- Presses a carbon brush on a small motor's commutator and feeds it current. Datum: the motor axis.
- Terminal: a flat brass foot, 2.6 mm wide, facing the axis from 7.45 mm away and 4.2 mm long along it.
- Brush: 1.5 mm wide and 2.4 mm long, on a line 80° round from the terminal. Its back is 4.2 mm from the axis and has a stub, 1.13 mm square and 0.6 mm high.
- Commutator: 4.2 mm across.
- Wanted: 0.2 to 0.3 N on a new brush, and still some force after 0.5 mm of wear.
- Current: 0.35 A, 1 A in a stall.
- Wires are later soldered to the same terminal.
- Two in every motor: 40,000 a year.

The leaf must be spring and conductor together, which points to phosphor bronze. It is blanked from 0.12 mm strip, 3 mm wide, and bent once, with a 0.4 mm inner radius.

The heel lies flat on the terminal and is spot welded, because solder there could melt when the wire is attached. From the knee the arm runs 6.8 mm to the brush.

It is bent 9° further than it sits, so the fitted brush pushes it back by 1.07 mm. Counting the 1.8 mm of heel beyond the foot, which bends too, that gives 0.27 N. The stress at the knee is 0.27 × 6.8/0.0072 = 255 MPa, well within hard bronze. After 0.5 mm of wear about half the force is left.

A 1.1 mm square hole grips the brush's stub and keeps it from turning. It lies near the free end, where bending is small.

The part in FreeCAD (millimetres):

```python
"""Brush leaf. Drawn round the motor's axis: the heel lies on a terminal at +X, the arm carries the brush at LEAF_BEND.
This is the leaf as it sits on a new brush; it is made with the knee bent 9 degrees further, to 89."""

import FreeCAD as App
import Part
from FreeCAD import Vector
from math import cos, radians, sin, tan

STUD_R = 7.6
TERMINAL_T = 0.3
LEAF_T = 0.12
LEAF_W = 3
LEAF_BEND = 80
LEAF_R = 0.4
LEAF_OFFSET, LEAF_HEEL, LEAF_TIP = 4.2, -1.2, 1.6
BRUSH_STUB = 1.1


def polar(r, angle):
    return Vector(r * cos(radians(angle)), r * sin(radians(angle)), 0)


LEAF_X = STUD_R - TERMINAL_T / 2
LEAF_KNEE = (LEAF_OFFSET + LEAF_T - LEAF_X * cos(radians(LEAF_BEND))) / sin(radians(LEAF_BEND))

along = polar(1, LEAF_BEND + 90)
tip = lambda r: polar(r, LEAF_BEND) + along * LEAF_TIP

# Both radii of the knee share one centre
outer_r = LEAF_R + LEAF_T
centre = Vector(LEAF_X - outer_r, LEAF_KNEE - outer_r * tan(radians(LEAF_BEND / 2)), 0)
outer_knee = [centre + polar(outer_r, a) for a in (0, LEAF_BEND / 2, LEAF_BEND)]
inner_knee = [centre + polar(LEAF_R, a) for a in (LEAF_BEND, LEAF_BEND / 2, 0)]
outer_heel = Vector(LEAF_X, LEAF_HEEL, 0)
inner_heel = Vector(LEAF_X - LEAF_T, LEAF_HEEL, 0)

profile = Part.Wire([
    Part.LineSegment(outer_heel, outer_knee[0]).toShape(),
    Part.Arc(*outer_knee).toShape(),
    Part.LineSegment(outer_knee[-1], tip(LEAF_OFFSET + LEAF_T)).toShape(),
    Part.LineSegment(tip(LEAF_OFFSET + LEAF_T), tip(LEAF_OFFSET)).toShape(),
    Part.LineSegment(tip(LEAF_OFFSET), inner_knee[0]).toShape(),
    Part.Arc(*inner_knee).toShape(),
    Part.LineSegment(inner_knee[-1], inner_heel).toShape(),
    Part.LineSegment(inner_heel, outer_heel).toShape(),
])
leaf = Part.Face(profile).extrude(Vector(0, 0, LEAF_W))

stub = Part.makeBox(1, BRUSH_STUB, BRUSH_STUB,
                    Vector(LEAF_OFFSET - 0.5, -BRUSH_STUB / 2, (LEAF_W - BRUSH_STUB) / 2))
stub.rotate(Vector(0, 0, 0), Vector(0, 0, 1), LEAF_BEND)

result = leaf.cut(stub)
Part.show(result)
```
